The cell of a toy quadcopter is taken out through the belly for every charge. Design the cover: 200,000 a year.

Datum: the flat belly, midway between the rotors, nose to -y, z up, in mm. The floor is at z -7.

- Opening: 18 wide from y -16.7 to 16, then narrowing to 15.5 wide from y 19 to 26.3.
- Front wall: two notches, x 3.6 to 7 on each side, 1.8 deep, with floors at z -0.1. From x 2.8 to 8 the wall reaches down to z -1.2.
- Brass M1.6 insert, 3 deep, flush with the belly at (-2.6, 23.6).
- Sides of the body, beside the cell: at x 10.1 on each side where they meet the belly.
- Cell: 17 by 32, 8 g, underside at z 1. A foam pad of 12 by 10 by 1.5 between it and your part keeps it still and lets it swell.

A child must not open it without a tool, and the screw must stay with the cover. The cell gets warm in flight and needs air. Fingernails must get a hold once the screw is undone.

One screw is enough if the front end hooks in. Two rigid tongues, 1.7 mm long and 1 mm thick, slide into the notches, and a captive M1.6 screw holds the rear. The thread is turned through the door's hole once, and the screw then spins on its thinner waist. The hole is 1.3 mm wide. A hole of 1.5 mm would be too wide: an M1.6 thread to the usual tolerance, 6g, may measure only 1.496 mm and would drop out. At 1.3 mm even the thinnest thread catches by 0.1 mm on each side, and the 1.15 mm waist still turns freely.

The door is injection-moulded in ABS. The plate is 1 mm thick and laps the opening's side walls. Such a thin plate would bow under the squeezed pad, so a rail 1.3 wide and 1.2 deep runs along each side. The rails end 4.8 mm above the floor.

The tongues' roots run 2 mm in over the plate, under the front end of the cell. At full height their tops would be level with the cell's underside at z 1, and the pouch would have no room to swell there and would bear on two hard edges. So the tops are bevelled, from full height at the plate's front edge down to the plate at the roots' inner ends. As the pouch's edges are rounded by 1 mm, this leaves the cell over 0.3 mm, even when it lies against the front wall.

Two lips locate the rear in the narrow part of the opening, with about 0.14 mm of play on each side. Eight slots, placed clear of the pad, let air reach the cell. A tab on each side gives a fingernail its hold, and one of them takes the gate.

The model, in build123d:

```python
"""Battery door. Here z is counted from the floor, so the flat belly lies at z 7."""

import functools
import math
from build123d import *

WALL, DRAFT = 1, 0.75
GAP = 0.1
BELLY_Z = 7
BAY_X, BAY_NECK_X, BAY_Y = 8.9, 7.6, (-16.6, 16.1, 26.2)
DOOR_LAP, EAR_X, EAR_Y, EAR_W, RAIL_W, RAIL_H = 0.7, 10.8, 10, 7, 1.3, 1.2
DOOR_TONGUE_X, DOOR_TONGUE_L, DOOR_TONGUE_T, DOOR_TONGUE_TAPER = (3.8, 6.8), 1.7, 1, 0.7
DOOR_ROOT_L = 2  # over this length a bevel brings the tongue's root down to the plate, clear of the cell
DOOR_LIP_Y, DOOR_LIP_H = (20, 24), 1.5
DOOR_SCREW_AT = (-2.6, 23.6)
DOOR_HOLE_D = 1.3  # narrower than the thinnest M1.6 thread, wider than the screw's waist


def outline(plane, points):
    """A sketch of straight lines on a plane."""
    with BuildSketch(plane) as sketch:
        with BuildLine():
            Polyline(*points, close=True)
        make_face()
    return sketch.sketch


def drafted(points, root, tip, angle=DRAFT):
    """A plan outline at height root that runs to height tip and narrows by the draft."""
    with BuildPart() as part:
        extrude(outline(Plane.XY.offset(root), points), abs(tip - root), dir=(0, 0, math.copysign(1, tip - root)), taper=0)
        draft(part.faces().filter_by(Plane.XY, reverse=True), Plane((0, 0, root), z_dir=(0, 0, tip - root)), angle)
    return part.part


def oblong(x0, x1, y0, y1):
    return [(x0, y0), (x1, y0), (x1, y1), (x0, y1)]


def both_sides(half):
    """A closed plan outline from its +x half."""
    return half + [(-x, y) for x, y in reversed(half) if x]


def slab(points, bottom, top):
    """A low plan outline between two heights, without draft."""
    with BuildPart() as part:
        extrude(outline(Plane.XY.offset(bottom), points), top - bottom, dir=(0, 0, 1))
    return part.part


def bay_plan(grow=0):
    front, shoulder, rear = BAY_Y
    return both_sides([(BAY_X + grow, front - grow), (BAY_X + grow, shoulder + grow * 0.4), (BAY_NECK_X + grow, shoulder + 3 + grow * 0.2), (BAY_NECK_X + grow, rear + grow)])


def door_vents():
    return [drafted(oblong(x - 0.6, x + 0.6, 6.5 * side, 12.5 * side), BELLY_Z + 1, BELLY_Z - 2) for x in (-4.5, -1.5, 1.5, 4.5) for side in (1, -1)]


@functools.cache
def make_battery_door():
    """A plate that laps the bay's walls, stiffened by a rail under each. Two rigid tongues lie on the sill and a screw holds the rear end;
    it has two locating lips, vent slots and two nail tabs"""
    front, under = BAY_Y[0], BELLY_Z - WALL
    edge = [(x, max(y, front)) for x, y in bay_plan(DOOR_LAP)]
    (x0, x1), tip = DOOR_TONGUE_X, front - DOOR_TONGUE_L
    with BuildPart() as tongue:
        add(slab([(x0, front + 3), (x0, front - 0.5), (x0 + DOOR_TONGUE_TAPER, tip), (x1 - DOOR_TONGUE_TAPER, tip), (x1, front - 0.5), (x1, front + 3)], BELLY_Z, BELLY_Z + DOOR_TONGUE_T))
        chamfer(tongue.edges().filter_by(Axis.X).group_by(Axis.Y)[0].sort_by(Axis.Z)[0], 0.3)
        split(bisect_by=Plane((0, front, BELLY_Z + DOOR_TONGUE_T), z_dir=(0, DOOR_TONGUE_T, DOOR_ROOT_L)), keep=Keep.BOTTOM)
    with BuildPart() as lip:
        add(slab(oblong(BAY_NECK_X - RAIL_W, BAY_NECK_X, *DOOR_LIP_Y), BELLY_Z, BELLY_Z + DOOR_LIP_H))
        chamfer(lip.faces().sort_by(Axis.Z)[-1].edges().sort_by(Axis.X)[-1], 0.6)
    with BuildPart() as part:
        add(slab(edge, under - RAIL_H, BELLY_Z))
        fillet(part.edges().filter_by(Axis.Z), 0.5)
        add(slab([(x, y + math.copysign(2, y) * (y <= front or y >= BAY_Y[2])) for x, y in both_sides([(x - RAIL_W, y) for x, y in edge if x > 0])], under - RAIL_H, under), mode=Mode.SUBTRACT)
        add(slab(oblong(-EAR_X, EAR_X, EAR_Y - EAR_W / 2, EAR_Y + EAR_W / 2), under, BELLY_Z))
        fillet(part.edges().filter_by(Axis.Z).filter_by(lambda e: abs(e.center().X) > EAR_X - GAP), 0.5)
        for feature in (tongue.part, lip.part):
            add([feature, feature.mirror(Plane.YZ)])
        add(door_vents(), mode=Mode.SUBTRACT)
        with Locations((*DOOR_SCREW_AT, BELLY_Z)):
            Hole(DOOR_HOLE_D / 2)
    return part.part


result = make_battery_door()
```
